- Carries the work in a hand-turned dividing head. Stations are mm from the worm wheel's mid-plane, positive to the nose.
- Taper roller bearing, bore 35, from 15 to 33; its 62 mm housing bore runs on to 39.
- Worm wheel, bore 32, from -6 to 15, with a 5 x 5 x 16 key centred at 3; M30 x 1.5 lock nut, 12 wide, behind it.
- Plain 28 mm bore from -50 to -22.
- Thrust bearing, bore 25, from -54 to -50, then an M25 x 1.5 nut, 10 wide.
- Index plate, bore 36, 9.5 thick, back face at 39.5, three M4 screws on a 24 radius.
- Chuck flange: 30 register, 1 1/8 inch x 12 thread; nose ends at 70.
- Morse 2 socket at the nose; centres are knocked out from behind.
- Load: 1,000 N across at 101.5, and 25 Nm.
- Chips must stay out of the front bearing.
- 1,500 a year.

Everything behind the front bearing goes on from the tail, so the diameters fall in that order: 35, 32, 30, 28 and 25 mm. A 61.5 mm collar in front of the bearing takes its thrust and carries the index plate. Inside the 62 mm housing bore it also leaves a gap of about 0.25 mm, which keeps chips out.

I turn it from 42CrMo4, cut the threads and keyway, induction harden it and grind the seats and socket. Reliefs behind the nose and lock-nut threads give the tools room to run out.

The bore is 18 mm from the tail and 15 mm at the throat, so a bar can reach the centre and knock it out. The weakest section is the 25.5 mm relief behind the nose thread, where the socket is 17 mm wide. The load bends it with 1,000 x 47.5 = 47,500 Nmm; over 1,306 mm³ that is 36 MPa.

CAD program (FreeCAD, mm):

```python
"""Spindle."""

import math

import FreeCAD as App
import Part
from FreeCAD import Vector

PLAY = 0.03
SNUG = 0.02
EDGE = 0.5
RECESS_X = -50
MORSE_D = 17.78
MORSE_TAPER = 0.04995
NOSE_D = 28.575
NOSE_END = 70
NOSE_RELIEF = (25.5, 57.5)
REGISTER_D, REGISTER_X = 30, (48.5, 54)
COLLAR_D, COLLAR_X, DIAL_BORE = 61.5, 33, 36  # the collar closes the bearing's seat as a gap seal
BEARING_D = 35
BEARING_W = 18
CUP_X = COLLAR_X - BEARING_W
WHEEL_BORE = 32
WHEEL_W = 12
WHEEL_END = CUP_X
KEY_W, KEY_L, KEY_SUNK, KEY_X = 5, 16, 3, 3  # DIN 6885
LOCKNUT_D = 30
LOCKNUT_RELIEF = (27.7, -8)
JOURNAL_X = -20
TAIL_D, TAIL_THREAD, TAIL_END, TAIL_BORE, THROAT_D, THROAT_X = 25, -53, -65, 18, 15, 0
REAR_D = 28
REAR_PLAY = 0.01
JOURNALS = (TAIL_D - PLAY, REAR_D - REAR_PLAY, WHEEL_BORE - SNUG, BEARING_D + SNUG, DIAL_BORE - SNUG, REGISTER_D - PLAY)
DIAL_X = 39.5
DIAL_SCREWS = (24, 3)


def section(*corners):
    """Half section about Z; a corner is (diameter, z)."""
    points = [Vector(d / 2, 0, z) for d, z in corners]
    return Part.Face(Part.makePolygon(points + points[:1]))


def shaft(start, *steps, edge=EDGE):
    """Half section of a stepped shaft; a step is (diameter, end). Its outer edges are chamfered."""
    sizes, corners = [0, *(d for d, _ in steps), 0], [(0, start)]
    for before, (d, end), after in zip(sizes, steps, sizes[2:]):
        if d - before > 3 * edge:
            corners += [(d - 2 * edge, start), (d, start + edge)]
        else:
            corners.append((d, start))
        if d - after > 3 * edge:
            corners += [(d, end - edge), (d - 2 * edge, end)]
        else:
            corners.append((d, end))
        start = end
    return section(*corners, (0, start))


def revolve(face):
    return face.revolve(Vector(0, 0, 0), Vector(0, 0, 1), 360)


def keyway():
    x, r = WHEEL_BORE / 2 - KEY_SUNK, KEY_W / 2
    low, high = KEY_X - KEY_L / 2 + r, KEY_X + KEY_L / 2 - r
    outline = Part.Wire([
        Part.LineSegment(Vector(x, -r, low), Vector(x, -r, high)).toShape(),
        Part.Arc(Vector(x, -r, high), Vector(x, 0, high + r), Vector(x, r, high)).toShape(),
        Part.LineSegment(Vector(x, r, high), Vector(x, r, low)).toShape(),
        Part.Arc(Vector(x, r, low), Vector(x, 0, low - r), Vector(x, -r, low)).toShape(),
    ])
    return Part.Face(outline).extrude(Vector(KEY_W, 0, 0))


tail, rear, wheel, bearing, dial, register = JOURNALS
spindle = revolve(shaft(TAIL_END, (TAIL_D, TAIL_THREAD), (tail, RECESS_X + 1), (rear, JOURNAL_X), (LOCKNUT_D, LOCKNUT_RELIEF[1]),
                        (LOCKNUT_RELIEF[0], EDGE - WHEEL_W / 2), (wheel, WHEEL_END + EDGE), (bearing, COLLAR_X), (COLLAR_D, DIAL_X),
                        (dial, REGISTER_X[0]), (register, REGISTER_X[1]), NOSE_RELIEF, (NOSE_D, NOSE_END)))
socket = NOSE_END - (MORSE_D - THROAT_D) / MORSE_TAPER
spindle = spindle.cut(revolve(section((0, TAIL_END), (TAIL_BORE, TAIL_END), (TAIL_BORE, THROAT_X), (THROAT_D, THROAT_X + 0.5),
                                      (THROAT_D, socket), (MORSE_D, NOSE_END), (0, NOSE_END))))
spindle = spindle.cut(keyway())
radius, count = DIAL_SCREWS
for i in range(count):
    angle = 2 * math.pi * i / count
    spindle = spindle.cut(Part.makeCylinder(4 / 2, DIAL_X - COLLAR_X,
                                            Vector(radius * math.cos(angle), radius * math.sin(angle), COLLAR_X)))

result = spindle
Part.show(result)
```
